The cover closes the belt room at the back of a robot's elbow and holds the plastic sleeve that guides the torch cable in. Datum: the driven pulley's axis, with u toward the motor, seen from the belts.
- Rim outline: arcs of radius 53 mm at the datum and 55 mm at u = 99.2, joined by tangents. The rim is 8 mm wide and takes a gasket.
- M4 threads in the rim: radius 49 at 92°, 165° and 240°; radius 51 round the second centre at −80°, 0° and 80°.
- The sleeve's 52 mm body passes through. Its outside flange has four M3 clearance holes on a 60 mm circle from 72°. A seal centres it before tightening.
- A cable clip needs an M5 thread at (76.4, −7.9), reached from outside.
- Dust and spatter, IP65.

The brief asks for a flat lid that also carries threads. I take 3 mm DC01, laser-cut to the rim's outline, with the small threads tapped in a jig, then powder-coated with these threads and the nut's hole plugged.

The M3 threads set the thickness: 3 mm gives them six turns, enough for a plastic sleeve. The clip's M5 would get fewer than four turns, so the plate has a 6.4 mm hole there for a press-in nut. The nut goes in from the belt side, and the clip's screw pulls it tight.

The sleeve's hole is 52.5 mm, which leaves 0.25 mm all round, so the sleeve can shift a little until the seal has centred it. The six rim holes are 4.5 mm. The lid is flat on both faces, which suits the gasket on one side and the sleeve's flange on the other. Laid on dry, that flange would let dust and water pass the 0.25 mm gap into the belt room, which misses IP65. So its face gets a film of neutral-curing silicone sealant before the sleeve goes on, and its screws are tightened while the film is still wet, once the seal has centred the sleeve. These four screws and the clip's go in with thread-locking compound, which seals their threads, as these run right through. Whoever takes the sleeve off cleans both faces and renews sealant and compound.

The part in FreeCAD (millimetres):

```python
"""Belt cover, seen from the belts, which lie on +z; the outside face is z = 0.

The driven pulley's axis is at (0, 145), and the brief's u points 27 degrees below x.
"""

import math
import FreeCAD as App
import Part
from FreeCAD import Vector

ELBOW_OFFSET = 145
CLEAR = {2.5: 2.9, 3: 3.4, 4: 4.5, 5: 5.5, 6: 6.6, 8: 9, 10: 11}
J4_BELT = (5, 80, 48, 32)  # pitch, teeth of belt, driven pulley, motor pulley
J4_MOTOR_ANGLE = -27
BELT_CASE_R = (53, 55)
BELT_CASE_WALL = 8
BELT_COVER_T = 3
LEAD_CLIPS = [((58, 92), 60)]  # on the belt cover: the bundle's place, and the way to the screw
SLEEVE_RING = (60, 4, 45)
LEAD_D = 10
CLIP_REACH = 8
CLINCH = {4: (5.4, 7.9, 2), 5: (6.4, 8.7, 2), 6: (8.7, 11, 4)}  # self-clinching nuts: hole, diameter, height


def polar(radius, angle, centre=(0, 0)):
    return centre[0] + radius * math.cos(math.radians(angle)), centre[1] + radius * math.sin(math.radians(angle))


def ring(circle, count, start=0, centre=(0, 0)):
    return [polar(circle / 2, start + 360 * k / count, centre) for k in range(count)]


def flanks(rounds):
    """The outward normal of the straight after each round."""
    normals = []
    for (u, v, r), (u2, v2, r2) in zip(rounds, rounds[1:] + rounds[:1]):
        angle = math.atan2(v2 - v, u2 - u) - math.acos((r - r2) / math.hypot(u2 - u, v2 - v))
        normals.append(Vector(math.cos(angle), math.sin(angle), 0))
    return normals


def outline(rounds):
    """The face inside a list of rounds."""
    normals, ends, edges = flanks(rounds), [], []
    for k, (u, v, r) in enumerate(rounds):
        a, b, centre = normals[k - 1], normals[k], Vector(u, v, 0)
        chord = b - a
        middle = Vector(chord.y, -chord.x, 0).normalize()
        ends.append((centre + a * r, centre + middle * r, centre + b * r))
    for k, (start, middle, end) in enumerate(ends):
        edges.append(Part.Arc(start, middle, end).toShape())
        edges.append(Part.LineSegment(end, ends[(k + 1) % len(ends)][0]).toShape())
    return Part.Face(Part.Wire(edges))


def holes(spots, d):
    return [Part.makeCylinder(d / 2, BELT_COVER_T + 2, Vector(x, y, -1)) for x, y in spots]


def pitch_radius(pitch, teeth):
    return pitch * teeth / (2 * math.pi)


def belt_layout(belt):
    """Pitch radii, centre distance and the runs' slope."""
    pitch, teeth, driven, driver = belt
    r1, r2, span = pitch_radius(pitch, driven), pitch_radius(pitch, driver), pitch * teeth / 3
    for _ in range(8):
        slope = math.asin((r1 - r2) / span)
        span = (pitch * teeth - r1 * (math.pi + 2 * slope) - r2 * (math.pi - 2 * slope)) / (2 * math.cos(slope))
    return r1, r2, span, slope


def clip_screw(d):
    """From a P-clip's bundle to its screw."""
    return d / 2 + CLIP_REACH


J4_AXIS = (0, ELBOW_OFFSET)
J4_MOTOR = polar(belt_layout(J4_BELT)[2], J4_MOTOR_ANGLE, J4_AXIS)
BELT_CASE = [(*J4_AXIS, BELT_CASE_R[0]), (*J4_MOTOR, BELT_CASE_R[1])]
BELT_COVER_SCREWS = [polar(r - BELT_CASE_WALL / 2, J4_MOTOR_ANGLE + a, (u, v)) for (u, v, r), angles in zip(BELT_CASE, ((92, 165, 240), (-80, 0, 80))) for a in angles]
BELT_COVER_NUTS = [polar(clip_screw(LEAD_D), angle, spot) for spot, angle in LEAD_CLIPS]

cover = outline(BELT_CASE).extrude(Vector(0, 0, BELT_COVER_T))
cover = cover.cut(holes(BELT_COVER_SCREWS, CLEAR[4]) + holes([J4_AXIS], 52.5) + holes(BELT_COVER_NUTS, CLINCH[5][0]))
cover = cover.cut(holes(ring(*SLEEVE_RING, J4_AXIS), 3))  # M3 threads, sealed by thread-locking compound, and the sleeve's flange by a film of sealant

result = cover
Part.show(result)
```
